This is the floor of a quadcopter's body. Datum: the middle of the four motors, x sideways, y toward the tail.

- Four arm roots lie on top, each with M3 screws at (±10, ±35.5) and (±19, ±33).
- M3 standoffs stand at (±16, -70) and (±10, 86).
- A board stack stands at the origin on M3 press nuts (4.2 mm holes, 30.5 mm square).
- A video transmitter sits at (0, 63), tied through a 30.5 mm square. Its heat sink faces down and needs air.
- Boards with M2 holes on a 20 mm square must fit at both places.
- Two camera plates, inner faces 19 mm apart, 2.5 mm thick, have tabs 12.08 mm long and 2.3 mm deep, centred at y = -70. The tabs are a press fit lengthwise.

Each motor pulls up 28 N at (±111.5, ±96.5); the load hangs at (±10, ±35.5). We need 20,000 a year.

Lengthwise, each pair of motors pulls 61 mm beyond the load: 56 N x 61 mm = 3.4 N m. Beside the opening under the boards 14.7 mm of plate remains, which at 2.5 mm thick sees about 220 MPa. That would break phenolic sheet, but is under half the yield strength of 7075-T6.

The plate is routed from sheet, so it is flat, with rounded inside corners. It is 46.6 mm wide at the arm roots and narrows to 31 mm under the boards. A cross-shaped opening, 26 by 28 mm, lets air reach the transmitter's fins and leaves metal round its four tie holes.

The camera slots are 12 mm long, so the tabs go in with 0.08 mm of press. Their ends are relieved sideways, because a round cutter would otherwise leave corners that hold the square tabs off. They are 2.6 mm wide, and their inner walls stand 19 mm apart.

The model, in CadQuery:

```python
"""Bottom plate."""

import math
import cadquery as cq

PLATE_T = 2.5
M3_CLEAR = 3.2
M2_CLEAR = 2.2
PRESS_NUT_HOLE = 4.2
NOSE_POST, MID_POST, TAIL_POST = (16, -70), (10, 35.5), (10, 86)
ARM_NUT = (19, 33)
VTX_Y = 63  # the video transmitter, with room ahead of it to draw its plug
STACK_PITCH, SPARE_PITCH = 30.5, 20  # the two standard board patterns
CORNER_R = 1.1  # windows, for a 2 mm router bit
NOSE_HALF = [(6, -83, 3), (8.5, -84.8, 3), (15.5, -82.5, 8), (20, -74, 10), (20, -66, 4)]
TAIL_HALF = [(15, 91, 5), (6, 91, 2), (4, 88.5, 2.2)]
BOTTOM_HALF = NOSE_HALF + [(16, -61, 4), (16, -43, 5), (23.3, -37, 4), (23.3, -28, 4), (19.6, -22, 5), (19.6, -12, 4), (15.5, -8, 4), (15.5, 8, 4),
                           (19.6, 12, 4), (19.6, 22, 5), (23.3, 28, 4), (23.3, 37, 4), (18.3, 42, 4), (18.3, 81, 3), (15, 84, 3)] + TAIL_HALF
BOTTOM_WINDOWS = [[(1.1, -79.5), (5, -79.5), (7.4, -75), (7.4, -69), (1.1, -69)], [(1.1, -66), (7.4, -66), (7.4, -59), (1.1, -62)]]
STACK_VENT, VENT_CORNER_R = [(0, -15), (8.5, 0), (0, 15)], 2.2  # half of the window under the board stack
SINK_VENT = [(13, 7), (7, 7), (7, 14)]  # a quarter of the cross that opens the transmitter's fins to the air below
CAMERA_W = 19
TAB_Y = -70
TAB_L = 12
RELIEF = 2.2
SLOT_W = PLATE_T + 0.1  # the slots' inner walls stand the camera's width apart, so its screws draw the plates against them


def rounded(corners, radius=0):
    """A closed outline from corners (x, y) or (x, y, radius)."""
    points = [cq.Vector(c[0], c[1]) for c in corners]
    outline = cq.Workplane("XY")
    for k, corner in enumerate(corners):
        r = corner[2] if len(corner) > 2 else radius
        p, a, b = points[k], (points[k - 1] - points[k]).normalized(), (points[(k + 1) % len(points)] - points[k]).normalized()
        half = a.getAngle(b) / 2
        back = r / math.tan(half)
        start, middle, end = p + a * back, p + (a + b).normalized() * (r / math.sin(half) - r), p + b * back
        outline = outline.lineTo(start.x, start.y) if k else outline.moveTo(start.x, start.y)
        outline = outline.threePointArc((middle.x, middle.y), (end.x, end.y))
    return outline.close()


def flipped(corners, sx=-1, sy=1):
    return [(sx * c[0], sy * c[1], *c[2:]) for c in (corners[::-1] if sx * sy < 0 else corners)]


def whole(half):
    """A symmetric outline from its +x half."""
    return half + flipped([c for c in half if c[0]])


def pair(place):
    return [(-place[0], place[1]), place]


def four(place):
    return pair((place[0], -place[1])) + pair(place)


def square(pitch, y=0):
    return [(a, y + b) for a, b in four((pitch / 2, pitch / 2))]


plate = rounded(whole(BOTTOM_HALF)).extrude(PLATE_T)
for window in BOTTOM_WINDOWS + [flipped(w) for w in BOTTOM_WINDOWS]:
    plate = plate.cut(rounded(window, CORNER_R).extrude(PLATE_T))
plate = plate.cut(rounded(whole(STACK_VENT), VENT_CORNER_R).extrude(PLATE_T))
sink_vent = rounded(whole(flipped(SINK_VENT, 1, -1) + SINK_VENT), VENT_CORNER_R).extrude(PLATE_T)
plate = plate.cut(sink_vent.translate((0, VTX_Y, 0)))

# slots for the camera plates, relieved at both ends for the tabs' corners
slots = pair(((CAMERA_W + SLOT_W) / 2, TAB_Y))
slot_ends = [(x, y + side * (TAB_L - RELIEF) / 2) for x, y in slots for side in (-1, 1)]
plate = plate.cut(cq.Workplane("XY").pushPoints(slots).rect(SLOT_W, TAB_L - RELIEF).extrude(PLATE_T))
plate = plate.cut(cq.Workplane("XY").pushPoints(slot_ends).slot2D(SLOT_W + RELIEF, RELIEF).extrude(PLATE_T))

plate = (
    plate.faces(">Z").workplane(origin=(0, 0, PLATE_T))
    .pushPoints(pair(NOSE_POST) + pair(TAIL_POST) + four(MID_POST) + four(ARM_NUT) + square(STACK_PITCH, VTX_Y))
    .hole(M3_CLEAR)
    .pushPoints(square(STACK_PITCH))
    .hole(PRESS_NUT_HOLE)
    .pushPoints(square(SPARE_PITCH) + square(SPARE_PITCH, VTX_Y))
    .hole(M2_CLEAR)
)

result = plate
```
